- Six of these carry the machine bed of a benchtop coater above its frame; 360 are needed a year.
- Below: the flat top of a steel rail, 40 mm wide, at z = 0.
- Above: the underside of a steel pad at z = 86. The pad covers the whole top of the post and is machined level after welding, so the post's own length isn't critical.
- Load: up to 400 N down from bed, stone and moving gantry. It may act 30 mm off the post's axis, where the bed is screwed down.
- The post must not give noticeably when the gantry travels past.
- Painted with the frame; indoors, solvent vapour.

Since the pad is faced after welding, the post only needs a saw cut at 86 mm. I take 40 x 40 x 2 square tube in S235, as wide as the rail below, so the walls stand over the rail's sides.

Straight compression is 400 N on about 300 mm², or 1.3 MPa. The 30 mm offset adds 12 N·m on a section modulus of about 3,470 mm³, another 3.5 MPa. At under 5 MPa the post hardly moves, and a thicker wall would only add weight.

Rail and pad close both ends, so air heated by the last weld would blow out through the molten seam. A 4 mm hole in one wall, 40 mm above the foot, lets it escape.

CAD program (OpenSCAD, mm):

```openscad
// Bed post.

$fn = 96;

skirt_z = 70;
tube = 40;
tube_wall = 2;
tube_r = 4;
floor_t = 2;
post_vent = [0, -tube / 2, tube];  // lets the air out in welding
post_vent_d = 4;
frame_z = skirt_z + floor_t;
bed_z = 235;
bed_t = 25;
pad_t = 12;
eps = 0.01;

module rounded_square(size, r) {
    offset(r) square(size - 2 * r, center = true);
}

module square_tube(length) {
    linear_extrude(length) difference() {
        rounded_square(tube, tube_r);
        rounded_square(tube - 2 * tube_wall, tube_r - tube_wall);
    }
}

difference() {
    square_tube(bed_z - bed_t - pad_t - frame_z - tube);
    translate(post_vent - [0, eps, 0])
        rotate([-90, 0, 0])
            cylinder(d = post_vent_d, h = tube_wall + 2 * eps);
}
```
